- Insulates one stator slot of a 350 V inverter-fed motor from its winding.
- The slot runs 30 mm through a steel stack. It lies between two straight teeth, 7 mm wide and 30° apart, from 28.5 to 38.5 mm off the motor's axis, measured along each tooth.
- Towards the axis, tooth shoes close it to a 3 mm mouth. Slot corners have 0.5 mm radii.
- Plastic caps at both stack ends continue the teeth at the same width for 2 mm, then round off.
- A needle lays 0.6 mm wire in through the mouth, 82 turns a tooth, pulled tight. Room for copper is scarce.
- The winding runs at about 130 °C, class F, and is potted in epoxy later.
- Pushed in by hand from one end; 18,000 a year.

The likely fault is wire touching steel at an edge, so the liner has to lap every edge that the winding meets. I make it 34 mm long, which puts 2 mm past each end of the stack and over the flanks of the caps.

Across the slot, one strip follows the first shoe, the tooth flank, the slot's bottom, and the same on the other side. Its lips are 3 mm long. The undersides of the shoes measure 2.6 mm, so the lips stand a little past the steel and still leave about 2.2 mm open for the needle.

PPSU film stands the heat and keeps a fold made hot. At 0.25 mm it takes little from the copper. The flat blank is die-cut and folded over a heated form with 0.25 mm radii, which makes the bends 0.5 mm on the outside, to match the slot's corners.

The model, in build123d:

```python
"""Slot liner. In its slot's coordinates; it stands out at each end of the stack and laps the tooth caps."""

import math
from build123d import *

TEETH = 12
SHEET = 0.5
SHEETS = 60
STACK = SHEET * SHEETS
TOOTH_PITCH = 360 / TEETH
STATOR_BORE = 54
TOOTH_W, SHOE_X, YOKE_X, SLOT_MOUTH, PUNCH_R = 7, 28.5, 38.5, 3, 0.5
LINER_T, LINER_LIP, LINER_OUT = 0.25, 3, 2
LINER_L = STACK + 2 * LINER_OUT


def slot_edge(x, gap):
    """How far from its tooth's middle, at x, a line lies that keeps half the gap from the middle of the slot."""
    half = math.radians(TOOTH_PITCH / 2)
    return x * math.tan(half) - gap / 2 / math.cos(half)


def slot_corners():
    """One slot, with its middle along X: from inside the bore, round the shoe, up the tooth to the yoke, and back."""
    half = TOOTH_PITCH / 2
    side = [(SHOE_X, slot_edge(SHOE_X, SLOT_MOUTH)), (SHOE_X, TOOTH_W / 2), (YOKE_X, TOOTH_W / 2)]
    side = [(STATOR_BORE / 2 - 1.5, -SLOT_MOUTH / 2)] + [tuple(Vector(p).rotate(Axis.Z, -half))[:2] for p in side]
    return side + [(YOKE_X / math.cos(math.radians(half)), 0)] + [(x, -y) for x, y in side[::-1]]


def liner_path():
    """The liner's outer face: lip, tooth flank, yoke, and the same on the other side."""
    inside = slot_corners()[2:-2]
    lip = Vector(inside[0]) + Vector(0, LINER_LIP).rotate(Axis.Z, -TOOTH_PITCH / 2)
    return [(lip.X, lip.Y), *inside, (lip.X, -lip.Y)]


with BuildPart() as liner:
    with BuildSketch(Plane.XY.offset(-LINER_L / 2)):
        with BuildLine():
            FilletPolyline(*liner_path(), radius=PUNCH_R)
            offset(amount=LINER_T, side=Side.LEFT)
        make_face()
    extrude(amount=LINER_L)

result = liner.part
```
